- 300 a year, for the rear of a robot's base. The part closes the opening there and carries the supply connectors.
- Datum: centre of the opening, seen from outside; x right, y up.
- Opening 128 × 104 mm in a flat cast face, with M4 threads at ±73, ±56.
- Power socket centred at (0, 20): insert 82 × 46, flange 122 × 68, four M4 screws on 110 × 56.
- Encoder socket centred at (−49, −33): body 20 mm, flange 28 mm square, four M3 screws on 22.6 × 22.6.
- Battery holder on the inside: two M3 screws at (±34, −30).
- M5 earth screw at (52, −36), put in from the inside, which needs bare metal there.
- The cabinet's plugs are pushed in and latched by hand from outside. There is no room for nuts behind.
- Dusty welding shop, IP50.

With no room for nuts, the plate itself must hold the threads, and that sets its thickness. At 4.76 mm, S235 gives the M5 earth screw nearly six turns and the M4 screws almost seven. Thin sheet would need inserts at eleven places.

The outline is 158 × 124 mm, which laps the opening by 15 mm at the sides and 10 mm above and below. The four fixing holes are 4.8 mm for M4, to allow for the casting's threads. The power socket gets an 84 × 48 mm cutout, 1 mm clear all round, and the encoder socket a 20.5 mm hole. The narrowest web, between that hole and a battery thread, is about 3.5 mm.

All openings are laser-cut in one go, then the threads are drilled and tapped. The plate is powder-coated with the threads and the earth spot on the inner face masked.

When it is fitted, the plate is bedded in an unbroken bead of silicone round the opening, inside the screws. Laid dry on an as-cast face it would miss IP50: four corner screws, 146 mm apart across and 112 mm up, won't close the gaps between them. The silicone is a neutral-cure grade, as the acetic kind gives off acid that corrodes contacts. The four screws go in with medium thread-locker, which keeps dust from passing along their threads, and so do the eleven in the plate itself, whose holes run right through it. The batteries sit behind the plate, so changing them breaks the bead; both faces are then scraped clean and a new one is laid.

The part in CadQuery (millimetres):

```python
"""Socket plate."""

import cadquery as cq

SIDES = (-1, 1)


def grid(w, h, at=(0, 0)):
    return [(at[0] + i * w / 2, at[1] + j * h / 2) for i in SIDES for j in SIDES]


socket_z = 102

w, h, t = 158, 124, 4.76
spots = grid(146, 112)
cutout = (84, 48)
rise = socket_z - 82
socket_spots = grid(110, 56, at=(0, rise))
earth = (52, -36)

# M23 flange socket
encoder_socket_at = (-49, -33)
encoder_socket_hole = 20.5
encoder_socket_spots = grid(22.6, 22.6, at=encoder_socket_at)

cell_drop = -30
cell_spots = [(-34, cell_drop), (34, cell_drop)]

window = (
    cq.Workplane("XY")
    .box(*cutout, t, centered=(True, True, False))
    .edges("|Z")
    .fillet(3)
    .translate((0, rise, 0))
)

# Bedded on the casting in neutral-cure silicone, inside the corner screws; the bead is left out
plate = (
    cq.Workplane("XY")
    .box(w, h, t, centered=(True, True, False))
    .edges("|Z")
    .fillet(5)
    .cut(window)
)

for points, d in (
    ([encoder_socket_at], encoder_socket_hole),
    (spots, 4.8),
    (socket_spots, 4),
    (cell_spots, 3),
    ([earth], 5),
    (encoder_socket_spots, 3),
):
    plate = plate.faces(">Z").workplane(origin=(0, 0, t)).pushPoints(points).hole(d)

result = plate
```
